While a vacuum capacitor is brazed shut at 730 °C, its two copper ends float on molten filler, and this part must keep them on one axis so that electrodes 0.35 mm apart stay clear of each other. It stands in two facing sockets, reamed to 3 mm H7 and 8.5 mm deep, with mouths at z = 0 and z = 6 mm; below each is a 2.8 mm pilot hole, 0.5 mm deeper. The upper end starts 0.2 mm high and must sink freely, gas in the sockets must be pumped out, and the part stays inside for life with peaks of 4.8 kV between the sockets in work and 8 kV at test, in 5,000 units a year.

The pin has to insulate, stand 730 °C and give off no gas, which points to alumina. It is a plain rod of one section, so it is extruded, fired and ground.

Ground to 2.99 mm, it has 0.01 to 0.02 mm of play when cold. At 730 °C the copper socket outgrows it by a further 3 × 710 × 11e-6 = 0.02 mm.

The reamed bottoms are 23 mm apart. At 22.5 mm long, and with its 0.3 mm chamfers dipping into the pilot holes, the pin has 0.9 mm of end float. It therefore never props up the sinking end. The chamfers also help it enter the sockets.

A flat along its full length, 1.35 mm from the axis, vents both sockets. The 6 mm left bare carries 1.3 kV/mm at test.

CAD program (CadQuery, mm):

```python
"""Centring pin. Its lower end is at z = 0 here; in place it stands 8.7 mm below the lower socket's mouth."""

import cadquery as cq

LEAD_IN = 0.3
SOCKET_D = 3  # reamed H7; so slim that it outgrows the pin by only 0.02 at brazing heat
PIN_D = SOCKET_D - 0.01  # ground
PIN_H = 22.5  # 0.9 of end float, so that it never props the upper end
PIN_FLAT_AT = 1.35  # a flat along the pin vents both sockets

pin = (
    cq.Workplane("XY")
    .circle(PIN_D / 2)
    .extrude(PIN_H)
    .faces("<Z or >Z")
    .edges()
    .chamfer(LEAD_IN)
)
flat = (
    cq.Workplane("XZ", origin=(0, PIN_FLAT_AT, 0))
    .rect(PIN_D, PIN_H, centered=(True, False))
    .extrude(-PIN_D)
)
pin = pin.cut(flat)

result = pin
```
